The upper end of a robot's spring balancer hangs on a pin at the elbow. Design the eye that joins the two; yearly need 400.

Let the pin's axis be the datum, with distances measured along the can. The can's head bears on the eye at 72 mm with a 104 mm round face, and its M24 × 2 stud reaches back to 45 mm. The stud must not work loose.

On the pin sits a pair of taper roller bearings, 35 × 62 mm, 52 mm over the cones and 44 mm over the cups, with a seal of 45 × 58 × 7 mm on one side and an 8 mm locknut on the other. A cap is pressed in over the nut.

The springs pull with up to 19 kN, never push, and the can swings on the pin with every move of the arm. Damp, dusty air.

This is a short block with a bearing bore one way and a thread the other. Ductile iron takes the repeated pull. Sand casting leaves little to cut away and lets a core open the bore.

The eye is 72 mm wide, which just holds lip, seal, bearings and locknut. It is 88 mm across, so 13 mm of iron stands on each side of the 62 mm bore: 19,000 / (2 × 13 × 72) is about 10 MPa. The flanks fall away by 1.2° to both sides of the parting line, so a vice holds the eye by its two parallel faces while the end is faced and tapped. All steps of the bore are cut from one side, so bearings and seal share one axis.

The M24 × 2 thread runs 29 mm deep and takes the stud's 27 mm. An M10 set screw from the flank, 56 mm from the pin, presses on the stud and locks it. There are also two M6 threads in the face and one in the flank. The eye is painted, with its bore masked.

The part in build123d (millimetres):

```python
"""Can eye."""

import math
from functools import cache
from typing import NamedTuple
from build123d import *

class Eye(NamedTuple):
    """A boss that an outline runs round. Plain corners of an outline are (x, y, corner radius)."""
    x: float
    y: float
    r: float


class Pivot(NamedTuple):
    """An overhung pivot: a matched pair of taper rollers between a seal and a locknut. The width is over the cones; each cup stands back from it."""
    bore: float
    outer: float
    width: float
    stand_back: float
    collar: float
    seal_d: float
    seal_w: float
    nut_d: float
    nut_w: float
    pitch: float
    cap_d: float = 0
    cap_circle: float = 0

    @property
    def seal(self):
        return self.collar, self.seal_d, self.seal_w


def polar(length, angle):
    """A point of the arm's plane, as (x, z)."""
    return length * math.cos(math.radians(angle)), length * math.sin(math.radians(angle))


DRAFT = 1.2
STOCK = 4
CORE_PRINT = 30
LEAD_IN = 0.8
BEARING_FIT = 0.03
THREAD_PITCH = {3: 0.5, 4: 0.7, 5: 0.8, 6: 1, 8: 1.25, 10: 1.5, 12: 1.75, 16: 2, 20: 2.5, 24: 3}
ROD_PIVOT = Pivot(30, 55, 56, 4, 38, 50, 7, 45, 7, 1.5, 86, 71)  # 32006, KM6
LINK_PIVOT = Pivot(40, 68, 64, 4.5, 48, 62, 8, 58, 9, 1.5, 108, 90)  # 32008, KM8
BALANCER_PIVOT = Pivot(35, 62, 52, 4, 45, 58, 7, 52, 8, 1.5)  # 32007, KM7
PIVOT_LIP = 3
CUP_LEDGE = 1.5  # what bears on a cup's narrow face, clear of the cage
ROD_EYE, LINK_EYE, BALANCER_EYE = (PIVOT_LIP + p.seal_w + p.width + p.nut_w + 2 for p in (ROD_PIVOT, LINK_PIVOT, BALANCER_PIVOT))
BALANCER_EYE_R = 44
BALANCER_EYE_END = 72
BALANCER_THREAD = (24, 27)
SET_SCREW, SET_SCREW_Z = (10, 25), 56  # locks each eye on its stud
EYE_SCREWS, EYE_SIDE_HOLE_Z = [(-14, 50), (14, 50)], 14
RIGHT = (0, -1, 0)
UP = (0, 0, 1)


def side(y):
    return Plane.XZ.offset(-y)


def level(z):
    return Plane.XY.offset(z)


def seat(x, y, z, normal=UP):
    """A face at that point, looking along normal."""
    return Plane((x, y, z), x_dir=(1, 0, 0) if abs(normal[0]) < 1e-9 else (0, 1, 0), z_dir=normal)


def slanted(point, angle):
    """A face whose normal lies in the arm's plane."""
    x, z = polar(1, angle)
    return seat(*point, (round(x, 9), 0, round(z, 9)))


def spots(plane, points):
    return [plane.shift_origin(plane.from_local_coords(point)) for point in points]


def grid(length, width):
    return [(sx * length / 2, sy * width / 2) for sx, sy in ((1, 1), (-1, 1), (-1, -1), (1, -1))]


def oblong(length, width, radius, x=0, y=0):
    return [(x + u, y + v, radius) for u, v in grid(length, width)]


def bends(corners, inset=0):
    """An outline, counter-clockwise, as its bends: (start, middle, end, radius); the radius of a hollow bend is negative."""
    count = len(corners)
    centres = [Vector(c[0], c[1]) for c in corners]
    radii = [c.r if isinstance(c, Eye) else 0 for c in corners]
    headings = []
    for k in range(count):
        run = centres[(k + 1) % count] - centres[k]
        headings.append(math.atan2(run.Y, run.X) - math.asin((radii[(k + 1) % count] - radii[k]) / run.length))
    result = []
    for k, corner in enumerate(corners):
        turn = (headings[k] - headings[k - 1]) % math.tau
        centre, radius = centres[k], corner[2]
        if not isinstance(corner, Eye):
            turn -= math.tau * (turn > math.pi)
            radius = max(radius, inset) if turn > 0 else min(-radius, inset)
        outward = [Vector(math.sin(a), -math.cos(a)) for a in (headings[k - 1] + turn * f for f in (0, 0.5, 1))]
        if not isinstance(corner, Eye):
            centre -= outward[1] * (radius / math.cos(turn / 2))
        result.append((*(centre + way * (radius - inset) for way in outward), radius - inset))
    return result


def outline(corners, inset=0):
    """The closed line of straights and arcs through corners and round eyes."""
    if isinstance(corners, Eye):
        return Wire.make_circle(corners.r - inset, Plane((corners.x, corners.y, 0)))
    arcs, edges = bends(corners, inset), []
    for (start, middle, end, radius), following in zip(arcs, arcs[1:] + arcs[:1]):
        if radius:
            edges.append(Edge.make_three_point_arc(start, middle, end))
        edges.append(Edge.make_line(end, following[0]))
    return Wire(edges)


def prism(corners, start, end, on=side, inset=0):
    """An outline extruded from one plane to another."""
    return Solid.extrude(on(start) * Face(outline(corners, inset)), on(end).origin - on(start).origin)


def drafted(corners, start, end, widest=None, edge=0, on=side, inset=0, draft=DRAFT):
    """The same with draft from its widest plane (start, if left out), and with the edges of its narrow ends rounded."""
    widest = start if widest is None else widest
    heights = sorted({start, widest, end})
    slope = math.tan(math.radians(draft))
    solid = Solid.make_loft([on(h) * outline(corners, inset + abs(h - widest) * slope) for h in heights], ruled=True)
    rims = [on(h) for h in (start, end) if h != widest]
    edges = [e for e in solid.edges() for rim in rims if abs(rim.to_local_coords(e @ 0.5).Z) < 1e-4]
    return solid.fillet(edge, edges) if edge else solid


def half_section(profile):
    """The (radius, height) points of a turned profile; a third figure cuts that corner off, by a chamfer or, if negative, by a radius."""
    points = []
    for k, (r, z, *broken) in enumerate(profile):
        here = Vector(r, z)
        ways = [(Vector(*other[:2]) - here).normalized() for other in (profile[k - 1], profile[(k + 1) % len(profile)])] if broken else []
        points += [tuple(here + way * abs(broken[0]))[:2] for way in ways] or [(r, z)]
    return points


def rounded_corners(profile):
    return [point for point in profile if len(point) == 3 and point[2] < 0]


def section(profile):
    rounded = rounded_corners(profile)
    face = Face(Wire.make_polygon(half_section([point[:2] if point in rounded else point for point in profile])))
    for r, z, size in rounded:
        face = face.fillet_2d(-size, [face.vertices().sort_by_distance((r, z))[0]])
    return Plane.XZ * face


def turned(profile, at=Plane.XY):
    return at * Solid.revolve(section(profile), 360, Axis.Z)


class Facing(NamedTuple):
    """A round face: all that stands up to rise above it is milled off."""
    at: Plane
    d: float
    inner: float = 0
    rise: float = STOCK

    def solids(self):
        return [turned([(self.inner / 2, 0), (self.d / 2, 0), (self.d / 2, self.rise + 1), (self.inner / 2, self.rise + 1)], self.at)]


class Flat(NamedTuple):
    """An oblong face, milled the same way with a cutter of that diameter."""
    at: Plane
    length: float
    width: float
    cutter: float = 20
    rise: float = STOCK

    def solids(self):
        return [prism(oblong(self.length, self.width, self.cutter / 2), 0, self.rise + 1, self.at.offset)]


class Bore(NamedTuple):
    """A bore with a lead-in, opened from a cored hole of diameter core, or from the solid."""
    at: Plane
    d: float
    depth: float
    core: float = 0
    lead: float = LEAD_IN

    def solids(self):
        r = self.d / 2
        mouth = [(r, -self.lead), (r + self.lead, 0)] if self.lead else [(r, 0)]
        return [turned([(0, -self.depth), (r, -self.depth), *mouth, (0, 0)], self.at)]


class Holes(NamedTuple):
    """Drilled holes: tapped over the length thread, reamed, or with a counterbore (diameter, depth) or a countersink (diameter,)."""
    at: list
    d: float
    depth: float
    thread: float = 0
    reamed: bool = False
    sink: tuple = ()
    fine: float = 0
    point: float = 140

    @property
    def pitch(self):
        return self.fine or THREAD_PITCH[self.d]

    @property
    def drill(self):
        return round(self.d - self.pitch + 0.01, 1) if self.thread else self.d - 0.15 * self.reamed

    def solids(self):
        r, pilot = self.d / 2, self.drill / 2
        wall = [(0, -self.depth - pilot / math.tan(math.radians(self.point / 2))), (pilot, -self.depth)]
        wall += [(pilot, -self.thread), (r, -self.thread)] if self.thread else [(r, -self.depth)] * self.reamed
        if len(self.sink) == 2:
            wall += [(r, -self.sink[1]), (self.sink[0] / 2, -self.sink[1]), (self.sink[0] / 2, 0)]
        else:
            wall += [(r, r - self.sink[0] / 2), (self.sink[0] / 2, 0)] if self.sink else [(r, 0)]
        hole = turned([*wall, (0, 0)])
        return [at * hole for at in self.at]


def tapped(at, size, thread, fine=0):
    return Holes(at, size, thread + 3 * (fine or THREAD_PITCH[size]), thread, fine=fine)


def cuts(features):
    return [solid for feature in features for solid in feature.solids()]


def cored(x, z, diameter, start, end, parting):
    """The core of a bore across the arm, with its stock and its two prints."""
    return drafted(Eye(x, z, diameter / 2 - STOCK), start - CORE_PRINT, end + CORE_PRINT, parting)


def bearing_seat(at, pivot, length):
    """The stepped bore of an eye for cups, cage and seal, and the lip behind them."""
    lip, seal, core = length - PIVOT_LIP, pivot.seal_w + 1, pivot.collar - 2
    cups = lip - seal - pivot.stand_back
    return [Bore(at, pivot.outer - BEARING_FIT, cups, core), Bore(at.offset(-cups), pivot.outer - 2 * CUP_LEDGE, pivot.stand_back, core, 0),
            Bore(at.offset(seal - lip), pivot.seal_d, seal, core, 0), Bore(at.offset(-lip), pivot.seal_d - 3, PIVOT_LIP + 0.5, core, 0)]


CAN_EYE = oblong(2 * BALANCER_EYE_R, BALANCER_EYE_R + BALANCER_EYE_END + STOCK, 8, 0, (BALANCER_EYE_END + STOCK - BALANCER_EYE_R) / 2)
ROD_END_EYE = [Eye(0, 0, BALANCER_EYE_R), (BALANCER_EYE_R, BALANCER_EYE_END + STOCK, 8), (-BALANCER_EYE_R, BALANCER_EYE_END + STOCK, 8)]
EYE_FACE = seat(0, -BALANCER_EYE / 2, 0, RIGHT)
BALANCER_EYE_CUTS = [Facing(seat(0, -BALANCER_EYE / 2, 14, RIGHT), 160), *bearing_seat(EYE_FACE, BALANCER_PIVOT, BALANCER_EYE),
                     Flat(level(BALANCER_EYE_END), 270, 100, 80), Holes([level(BALANCER_EYE_END)], BALANCER_THREAD[0], BALANCER_THREAD[1] + 7, BALANCER_THREAD[1] + 2, fine=2)]
EYE_LOCK = Holes([seat(-BALANCER_EYE_R, 0, SET_SCREW_Z, (-1, 0, 0))], SET_SCREW[0], BALANCER_EYE_R - 2, BALANCER_EYE_R - 7)
CAN_EYE_HOLES = [tapped(spots(EYE_FACE, EYE_SCREWS), 6, 14), tapped([slanted((-BALANCER_EYE_R, 0, EYE_SIDE_HOLE_Z), 180)], 6, 8)]


@cache
def balancer_eye_body(square):
    return drafted(CAN_EYE if square else ROD_END_EYE, -BALANCER_EYE / 2 - STOCK, BALANCER_EYE / 2, 0, 3)


def balancer_eye_room():
    return cored(0, 0, BALANCER_PIVOT.seal_d, -BALANCER_EYE / 2, BALANCER_EYE / 2, 0)


square = True

with BuildPart() as eye:
    add(balancer_eye_body(square))
    add(balancer_eye_room(), mode=Mode.SUBTRACT)
    add(cuts([*BALANCER_EYE_CUTS, EYE_LOCK, *(CAN_EYE_HOLES if square else [])]), mode=Mode.SUBTRACT)

result = eye.part
```
